Please draw the middle top cover of a pool robot. Coordinates are across, along and up, from the robot's middle at floor level.

The skin is 272 high in the middle, falls to 264 at the side panels (±136 across) and to 268 at the filter lids (±79 along). Chassis lugs take 4.2 screws, driven along the robot, at ±150.5 across, ±73 along, 246 up. These screws also hold the side panels, whose end walls start at ±76.1 along and which carry 160 N each in a lift. From the lugs out to the lids, the chassis' side walls stop at 234.5.

In the middle an outlet grille 71.8 across snaps in from above; its barbs catch a face at 262. Below it a duct, top at 260, hangs on four 3.5 screws at radius 44, on the diagonals. Two foam floats, 76 × 124 × 34, sit at ±96 across from 222 up, with holes at ±36 along that widen from 8 mm at the bottom to 9.2 at the top, and push up 3 N each. A cable hook screws up against a seat at 262, 105 to the right, with a 3.5 screw, and hangs through a 15 mm hole in the float there.

Full sun; 20,000 a year.

Nearly everything here hangs from the underside, so the cover is one ASA moulding with a clean crowned skin, 2.6 mm thick, and its fastenings below.

A lip runs down along both lid edges and ends in ears at the four chassis lugs. Each ear is clamped by the same screw as the side panel. Round the outlet a collar ends at 262, which is the face that the grille's barbs catch. Four bosses reach down to 260 for the duct.

Each float is pushed on two hollow 9 mm posts, oversize for its holes by 0.8 mm at the tip and 0.4 at the top, and stops against thicker shoulders at 256. It needs no screws, as it only pushes upward. The cable hook's screw sits in a recess from above. The mould opens upward, and two slides form the ears.

The model, in FreeCAD:

```python
"""Top cover."""

import math

import FreeCAD as App
import Part
from FreeCAD import Vector

WALL = 2.6  # covers
DRAFT = 1
FINE_DRAFT = 0.6  # bores, ribs and deep walls
RIB_R = 0.7
SEAM = 0.3
FAR = 300  # beyond every piece
CLEAR = 4.6
SMALL_PILOT, SMALL_CLEAR, SMALL_BOSS = 2.8, 3.9, 7.4
HULL_HALF, HULL_TAPER = 202, 29
HULL_TOP, HULL_FALL = 272, 28
HULL_BOTTOM, HULL_RISE = 109, 24
HULL_END, HULL_STEP = 210, 35
CROWN_R, SHOULDER_R, BILGE_R = 1200, 42, 30
MID_Y = 79  # seam between the middle covers and the two ends
TOP_HALF, TOP_SEAM_X = 136, 82
LIP_Y = 73
LIP_SCREW_X = 150.5
LIP_SCREW_Z = 246
OUTLET_D = 68
COLLAR_Z = 262
GUIDE_X = 105
JAMB_Z = 234.5
DUCT_TOP = 260
DUCT_SCREW_R = 44
FLOAT_X, FLOAT_SIZE, FLOAT_Z = 96, (76, 124, 34), 222

X, Y, Z = Vector(1, 0, 0), Vector(0, 1, 0), Vector(0, 0, 1)
XY = App.Rotation()
XZ = App.Rotation(X, 90)
YZ = App.Rotation(Vector(1, 1, 1), 120)


def tan(degrees):
    return math.tan(math.radians(degrees))


def polar(r, degrees):
    return r * math.cos(math.radians(degrees)), r * math.sin(math.radians(degrees))


def outline(points, plane, height):
    """A closed wire through corners (u, v) or (u, v, radius), at a height over the plane."""
    ends = []
    for before, corner, after in zip(points[-1:] + points[:-1], points, points[1:] + points[:1]):
        at, r = Vector(*corner[:2]), corner[2] if len(corner) > 2 else 0
        if not r:
            ends.append([at])
            continue
        a = (Vector(*before[:2]) - at).normalize()
        b = (Vector(*after[:2]) - at).normalize()
        half = math.acos(max(-1, min(1, a.dot(b)))) / 2
        middle = (a + b).normalize()
        ends.append([at + a * (r / math.tan(half)), at + middle * (r / math.sin(half) - r), at + b * (r / math.tan(half))])
    ends = [[plane.multVec(p + Vector(0, 0, height)) for p in end] for end in ends]
    edges = []
    for here, there in zip(ends, ends[1:] + ends[:1]):
        if len(here) > 1:
            edges.append(Part.Arc(*here).toShape())
        edges.append(Part.makeLine(here[-1], there[0]))
    return Part.Wire(edges)


def grown(points, by):
    """The same corners, with every side moved outward."""
    hand = math.copysign(1, sum(a[0] * b[1] - a[1] * b[0] for a, b in zip(points, points[1:] + points[:1])))
    moved = []
    for before, corner, after in zip(points[-1:] + points[:-1], points, points[1:] + points[:1]):
        at = Vector(*corner[:2])
        a = (at - Vector(*before[:2])).normalize()
        b = (Vector(*after[:2]) - at).normalize()
        at = at + Vector(a.y + b.y, -a.x - b.x, 0) * (hand * by / (1 + a.dot(b)))
        r = corner[2] if len(corner) > 2 else 0
        moved.append((at.x, at.y, r and max(r + by * hand * math.copysign(1, a.cross(b).z), 0.4)))
    return moved


def oblong(u0, u1, v0, v1, r=0):
    return [(u0, v0, r), (u1, v0, r), (u1, v1, r), (u0, v1, r)]


def mirrored(half):
    """A whole outline from its half at u > 0."""
    return half + [(-p[0], *p[1:]) for p in half[::-1] if p[0]]


def prism(plane, points, start, end):
    """The outline at height start over the plane, drawn to height end."""
    return Part.Face(outline(points, plane, start)).extrude(plane.multVec(Vector(0, 0, end - start)))


def block(x0, x1, y0, y1, z0, z1):
    return Part.makeBox(x1 - x0, y1 - y0, z1 - z0, Vector(x0, y0, z0))


def rod(d, start, end, draft=0):
    """A round boss or hole of diameter d at start, narrowing by the draft toward end."""
    way = Vector(*end) - Vector(*start)
    if draft:
        return Part.makeCone(d / 2, d / 2 - way.Length * tan(draft), way.Length, Vector(*start), way)
    return Part.makeCylinder(d / 2, way.Length, Vector(*start), way)


def both(shape, normal=X):
    return [shape, shape.mirror(Vector(0, 0, 0), normal)]


def half_turn(shape):
    return [shape, shape.rotated(Vector(0, 0, 0), Z, 180)]


def arched(y, half, top, bottom, top_bow, bottom_bow, top_r, bottom_r):
    """A section across the body: bowed top and bottom, upright sides, round corners."""
    bows = []
    for way, crown, bow, r in ((1, top, top_bow, top_r), (-1, bottom, bottom_bow, bottom_r)):
        big = (half**2 + bow**2) / 2 / bow
        lean = math.asin((half - r) / (big - r))
        z = crown - way * (big - (big - r) * math.cos(lean))
        corner = [Vector(way * (half - r + r * math.sin(a)), y, z + way * r * math.cos(a)) for a in (math.pi / 2, math.pi / 4 + lean / 2, lean)]
        bows.append([*corner, Vector(0, y, crown), *(Vector(-p.x, y, p.z) for p in corner[::-1])])
    edges = []
    for here, there in (bows, bows[::-1]):
        edges += [Part.Arc(*here[k:k + 3]).toShape() for k in (0, 2, 4)]
        edges.append(Part.makeLine(here[-1], there[0]))
    return Part.Wire(edges)


def hull(inset=0):
    """The upper body as one solid; inset gives the room inside a wall of that thickness."""
    sections = []
    for y in range(-HULL_END, HULL_END + 1, HULL_STEP):
        s = abs(y) / HULL_END
        half = HULL_HALF - HULL_TAPER * s**2 - inset
        sections.append(arched(y, half, HULL_TOP - HULL_FALL * s**2 - inset, HULL_BOTTOM + HULL_RISE * s**6 + inset * (1 + 0.2 * s**6),
                               half**2 / 2 / CROWN_R, 2 + 14 * s**4, SHOULDER_R - inset, BILGE_R + 12 * s**5 - inset))
    return Part.makeLoft(sections, True, False, False, 8)


def lip_holes(d, start, end):
    return both(rod(d, (LIP_SCREW_X, start, LIP_SCREW_Z), (LIP_SCREW_X, end, LIP_SCREW_Z)), Y)


DUCT_SCREWS = [polar(DUCT_SCREW_R, 45 + 90 * k) for k in range(4)]
FLOAT_POSTS = [(FLOAT_X, -36), (FLOAT_X, 36)]
GUIDE_SEAT_Z = 262
LIP_SECTION = [(LIP_Y, 230), (LIP_Y + 2.5, 230), (LIP_Y + 2.9, 275), (LIP_Y - 0.4, 275)]

half = MID_Y - SEAM / 2
cover = block(-TOP_HALF, TOP_HALF, -half, half, 240, FAR).common(hull()).cut(hull(WALL))

# along both lid edges, with an ear at each end
lips = both(prism(YZ, LIP_SECTION, -FAR, FAR), Y)
lips += [copy for pad in both(block(TOP_HALF + 0.5, FAR, LIP_Y + 1, half - WALL - 0.2, 230, 275)) for copy in both(pad, Y)]  # the side panels bear on these
edge = [(0, 252, 900), (TOP_HALF - 6, 240), (TOP_HALF + 3, JAMB_Z + SEAM), (LIP_SCREW_X + 5, JAMB_Z + SEAM, 4), (LIP_SCREW_X + 4.8, 254, 4), (TOP_HALF, 256.3), (TOP_HALF, 280)]
under = lips[0].multiFuse(lips[1:]).common(prism(XZ, mirrored(edge), -FAR, FAR))

bosses = [rod(OUTLET_D + 9, (0, 0, COLLAR_Z), (0, 0, FAR), -DRAFT)]  # the outlet grille snaps under this collar
bosses += [rod(SMALL_BOSS, (x, y, DUCT_TOP), (x, y, FAR), -FINE_DRAFT) for x, y in DUCT_SCREWS]
bores = []
for x, y in FLOAT_POSTS:
    bosses += half_turn(rod(9, (x, y, FLOAT_Z + 6), (x, y, FAR), -FINE_DRAFT))
    bosses += half_turn(rod(12.5, (x, y, FLOAT_Z + FLOAT_SIZE[2]), (x, y, FAR), -FINE_DRAFT))
    bores += half_turn(rod(6, (x, y, FLOAT_Z + 6), (x, y, FAR), FINE_DRAFT))
bosses.append(rod(13, (GUIDE_X, 0, GUIDE_SEAT_Z), (GUIDE_X, 0, FAR), -DRAFT))
under = under.multiFuse(bosses).cut(bores).common(hull(WALL / 2))

cover = cover.fuse(under).removeSplitter()
roots = [e for e in cover.Edges if e.Length > 200 and abs(e.CenterOfMass.y) < half - 1 and e.CenterOfMass.z > COLLAR_Z + 0.5]
cover = cover.makeFillet(RIB_R, roots)  # at the roots of lips and collar

cover = cover.cut(rod(OUTLET_D + 4.4, (0, 0, DUCT_TOP), (0, 0, FAR), FINE_DRAFT))
cover = cover.cut([rod(SMALL_PILOT, (x, y, DUCT_TOP), (x, y, DUCT_TOP + 9)) for x, y in DUCT_SCREWS])
cover = cover.cut([rod(8, (GUIDE_X, 0, GUIDE_SEAT_Z + 2.4), (GUIDE_X, 0, FAR), -DRAFT), rod(SMALL_CLEAR, (GUIDE_X, 0, 250), (GUIDE_X, 0, FAR))])
cover = cover.cut([hole for pair in lip_holes(CLEAR, LIP_Y - 2, MID_Y) for hole in both(pair)])

# grooves in the skin, 1 wide and 0.6 deep, that set off its right and left ends
field = mirrored([(100, FAR), (100, TOP_SEAM_X), (13, TOP_SEAM_X, 3), (10, GUIDE_X + 10, 5)])
core = hull(0.6)
seams = []
for points in ([(y, x, *r) for x, y, *r in field], oblong(-FAR, -TOP_SEAM_X, -100, 100)):
    seams.append(prism(XY, grown(points, 0.5), 250, FAR).cut(prism(XY, grown(points, -0.5), 250, FAR)).cut(core))
cover = cover.cut(seams)

result = cover
Part.show(result)
```
